An engine's flywheel carries cooling vanes. The cowl round it must collect their air and turn it towards the cylinder.

Datum: the engine's back plate at the shaft's axis, z outward; angles run from the rear, upward. The flywheel has a radius of 105 mm up to z = 24, and its vanes a radius of 95 mm up to z = 49. The air leaves through a window in the back plate, centred 121 mm out at 160 degrees, 46 mm radially by 108 mm across.

Three M6 threads in the plate lie at radius 129 mm, at 45, 225 and 315 degrees. A rope starter seats at z = 54 on three 4.8 × 16 mm tapping screws at radius 103 mm, at 0, 120 and 240 degrees, through its 2 mm flange. Air comes in through the starter, inside radius 77 mm. The rope pulls with 300 N, 58 mm off the axis and leaning 45 degrees outward.

Yearly need: 3,000, beside a hot engine.

The air has to go round and then out to one side, so the cowl is a drum of 120 mm radius with a straight spout at 160 degrees. Inside, the spout is 119 mm wide and reaches 147.5 mm from the axis, which covers the whole window. A 140 mm opening in the face lets the air in.

It is moulded in PA6-GF30, 2.5 mm thick, with 2 degrees of draft. The face runs 2.5 mm clear of the vanes.

The starter's screws go into three bosses, about 10 mm across, that hang 11 mm inside the face. They pass the vane tips by 2.9 mm. The rope pulls 212 N sideways and 212 N outward. Sideways, one screw takes at most 71 + 40 = 111 N, which over 4.8 × 13.5 mm presses the nylon with 1.7 MPa. Even if one screw took all the outward pull, the nylon round its thread would shear at only about 1 MPa.

Three tabs, 3 mm thick, meet the back plate. Their 9.6 mm holes take steel collars, which carry the bolts' clamping force past the warm nylon.

The model, in FreeCAD:

```python
"""Fan cowl."""

from math import cos, radians, sin, sqrt, tan

import FreeCAD as App
import Part
from FreeCAD import Vector

LEAN = 20
PLASTIC = 2.5
TAB_T = 3
SPOUT_L = 150
FAN_COWL_R, FAN_COWL_H, FAN_COWL_BOLT_R, RECOIL_BOLT_R = 120, 54, 129, 103
FAN_COWL_ANGLES = (45, 225, 315)
COLLAR_D = 9
Z = Vector(0, 0, 1)


def ring(r, count, start=0):
    """Points evenly round a circle."""
    return [polar(r, start + k * 360 / count) for k in range(count)]


def polar(r, angle):
    return Vector(r * cos(radians(angle)), r * sin(radians(angle)), 0)


def line(start, end):
    return Part.LineSegment(start, end).toShape()


def arc(centre, start, end):
    """The shorter arc between two points round a centre."""
    out = (start + end) * 0.5 - centre
    middle = centre + out * ((start - centre).Length / out.Length)
    return Part.Arc(start, middle, end).toShape()


def drafted(plan, under, height, draft):
    """A block whose plan shrinks evenly towards its top."""
    bottom = plan(under)
    top = plan(under + height * tan(radians(draft)))
    top.translate(Vector(0, 0, height))
    return Part.makeLoft([bottom, top], True, True)


def dome(plan, under, height, draft, nose):
    """A drafted block from a plan to a rounded edge at its top."""
    block = drafted(plan, under, height, draft)
    edges = [e for e in block.Edges if e.BoundBox.ZMin > height - 1]
    return block.makeFillet(nose, edges)


def fan_cowl_plan(under=0):
    """The round cowl and its spout, with the spout along +x."""
    r, length, half = FAN_COWL_R - under, SPOUT_L - under, 62 - under
    corner, root = 16 - under, 12 + under
    # centre of the fillet between the spout's side and the round
    root_y = half + root
    root_x = sqrt((r + root) ** 2 - root_y**2)
    x, y = root_x * r / (r + root), root_y * r / (r + root)
    p = [
        Vector(x, y, 0),
        Vector(x, -y, 0),
        Vector(root_x, -half, 0),
        Vector(length - corner, -half, 0),
        Vector(length, corner - half, 0),
        Vector(length, half - corner, 0),
        Vector(length - corner, half, 0),
        Vector(root_x, half, 0),
    ]
    return Part.Wire([
        Part.Arc(p[0], Vector(-r, 0, 0), p[1]).toShape(),
        arc(Vector(root_x, -root_y, 0), p[1], p[2]),
        line(p[2], p[3]),
        arc(Vector(length - corner, corner - half, 0), p[3], p[4]),
        line(p[4], p[5]),
        arc(Vector(length - corner, half - corner, 0), p[5], p[6]),
        line(p[6], p[7]),
        arc(Vector(root_x, root_y, 0), p[7], p[0]),
    ])


def fan_cowl_form(under):
    form = dome(fan_cowl_plan, under, FAN_COWL_H - under, 2, 9 - under)
    return form.rotated(Vector(0, 0, 0), Z, 180 - LEAN)


def fan_cowl_bolts():
    return [polar(FAN_COWL_BOLT_R, a) for a in FAN_COWL_ANGLES]


def tab_plan(under=0):
    """A rectangle with rounded corners."""
    x, y, r = 24 / 2 - under, 20 / 2 - under, 4 - under
    p = [
        Vector(r - x, -y, 0),
        Vector(x - r, -y, 0),
        Vector(x, r - y, 0),
        Vector(x, y - r, 0),
        Vector(x - r, y, 0),
        Vector(r - x, y, 0),
        Vector(-x, y - r, 0),
        Vector(-x, r - y, 0),
    ]
    return Part.Wire([
        line(p[0], p[1]),
        arc(Vector(x - r, r - y, 0), p[1], p[2]),
        line(p[2], p[3]),
        arc(Vector(x - r, y - r, 0), p[3], p[4]),
        line(p[4], p[5]),
        arc(Vector(r - x, y - r, 0), p[5], p[6]),
        line(p[6], p[7]),
        arc(Vector(r - x, r - y, 0), p[7], p[0]),
    ])


tab = drafted(tab_plan, 0, TAB_T, 2)
tab.translate(Vector(FAN_COWL_BOLT_R, 0, 0))
posts = [
    Part.makeCone(4.8, 5.1, 11, p + Vector(0, 0, FAN_COWL_H - PLASTIC - 11))
    for p in ring(RECOIL_BOLT_R, 3)
]

cowl = fan_cowl_form(0)
for angle in FAN_COWL_ANGLES:
    cowl = cowl.fuse(tab.rotated(Vector(0, 0, 0), Z, angle))

cowl = cowl.cut(fan_cowl_form(PLASTIC)).multiFuse(posts).removeSplitter()

holes = [Part.makeCylinder(1.9, 60, p) for p in ring(RECOIL_BOLT_R, 3)]
holes += [Part.makeCylinder(COLLAR_D / 2 + 0.3, 60, p) for p in fan_cowl_bolts()]
holes.append(Part.makeCylinder(70, 60))
for hole in holes:
    cowl = cowl.cut(hole)

result = cowl
Part.show(result)
```
